The top of a robot's cover is 2 mm sheet, and long openings leave it with free edges that bend under a hand. Please stiffen it along each edge; 600 pieces a year.

Measure across from the cover's centre line, and down from the sheet's underside. The free edge lies at 199 mm and is 1,402 mm long. Pressed beads reach out to 168 mm and stand 3 mm down. Inside, the cover is 1,484 mm long. At mid-length, 185 mm out, the sheet has a countersunk hole for an M3 screw; the rest will be glued. Short ribs across will be welded to your piece.

Below, parts of the lifting platform rise to 7.6 mm under the sheet in the worst overrun. Along the middle 740 mm, a fixed ledge with rubber tape on it props your piece from 182 to 192 mm out; the tape's top lies 6 mm down. A knee on the top brings 500 N.

There is 31 mm between bead and edge but only 7.6 mm of height, so an upright rib is out and a bar has to lie flat. I take bright flat bar, 20 x 6 mm, in S235. Centred at 185 mm it runs from 175 to 195 mm, clear of the bead and 4 mm inside the edge. It leaves 1.6 mm to the platform at the worst overrun.

Lying flat costs stiffness, but a 6 mm bar is still 27 times as stiff as the same width of 2 mm sheet, since stiffness grows with the cube of thickness.

The knee needs the ledge and the glue. The bar's underside lies on the tape, so its longest free span runs from the ledge's end to the cover's end: (1,484 - 740) / 2 = 372 mm. There 500 N brings 500 x 372 / 4 = 46,500 N mm. The bar alone has a section modulus of 120 mm³, and would yield at 388 MPa. Glued to the 31 mm of flat sheet above it, it has 237 mm³ and sees 196 MPa, under the 235 MPa of S235. The glue must therefore run the bar's whole length.

It is 1,440 mm long, which backs the whole edge and leaves 22 mm at each end. The only work is a saw cut and one M3 thread in the middle. That screw holds the bar's middle in place while the glue sets; the cross ribs, welded on first, tie it to the bar at the other edge and keep it from turning. S235 takes the welds of the cross ribs well.

The model, in FreeCAD:

```python
"""Shell rib. Stiffens one long free edge of the cover's top; it lies flat, so that the lifting platform clears it. Drawn from the middle of its upper face, which lies against the sheet's underside, 185 mm from the cover's centre line."""

import FreeCAD as App
import Part
from FreeCAD import Vector

RIB = (20, 1440, 6)
DOWN = Vector(0, 0, -1)
RIB_THREAD = 3

part = Part.makeBox(*RIB, Vector(-RIB[0] / 2, -RIB[1] / 2, -RIB[2]))
part = part.cut(Part.makeCylinder(RIB_THREAD / 2, RIB[2], Vector(0, 0, 0), DOWN))

result = part
Part.show(result)
```
